Design the piece that holds a rubber cable junction against the side of a boat mount. The junction is 26 mm thick. Three M4 screws pass through it inside steel spacers 7 mm across, which end flush with its outer face. On that face, with the lowest screw as datum, x forward and z up, the screws are at (0, 0), (0, 41) and (-18, 20). A cable riser stands proud of the face from z = 48.5 upward. A fuse cap begins at x = -28.5 and runs aft. The mount's floor edge stands proud below z = -9. A cover leaves 9 mm above the face, screw heads included, but below about z = -4 its lower wall leaves only 2 mm. The load is the tug of a coiled cable as the motor moves. Salt spray reaches it. One per product, 4,000 a year.

The spacers take the screws' clamping force, so this piece only has to spread over the rubber and stay flat. A plain plate does that. I cut it by laser from 2 mm 5052-H32 aluminium, which stands salt air, and anodise it black. With a 4 mm screw head it uses 6 of the 9 mm under the cover. At its foot it needs more room than the cover's lower wall leaves: the plate alone fills the 2 mm there and would touch the wall, and the lowest screw's head would pass it with only about 0.1 mm. The screw's place is fixed, so a shorter plate wouldn't free the head. I therefore ask the cover's designer for a notch through that wall, open toward the mount, from x = -10 to 10, that reaches 7 mm above the face, 1 mm more than the screw head. Below z = -4 the plate lies between x = -8 and 7, so it has at least 2 mm to each side of the notch.

The outline is a blunt triangle round the three screws, 32 x 55 mm. Every hole centre has at least 7 mm to the edge. The top stops at z = 48, just under the riser, and the bottom at z = -7, 2 mm above the floor's edge. The aft edge at x = -25 leaves 3.5 mm to the fuse cap, so the fuse can be changed with the plate in place.

Holes are 4.5 mm for M4. Corners have a 5 mm radius, so they don't cut the rubber.

CAD program (CadQuery, mm):

```python
"""Harness retainer, drawn flat in the mount's coordinates: x is forward, y is the brief's z, and the lowest screw is at (-99, 15)."""

import cadquery as cq

JUNCTION_SCREWS = [(-99, 15), (-99, 56), (-117, 35)]


plate = (
    cq.Workplane("XY")
    .polyline([(-124, 30), (-104, 8), (-92, 8), (-92, 63), (-104, 63), (-124, 40)])
    .close()
    .extrude(2)
    .edges("|Z")
    .fillet(5)
    .faces(">Z")
    .workplane(origin=(0, 0, 0))
    .pushPoints(JUNCTION_SCREWS)
    .hole(2 * 2.25)
)

result = plate
```
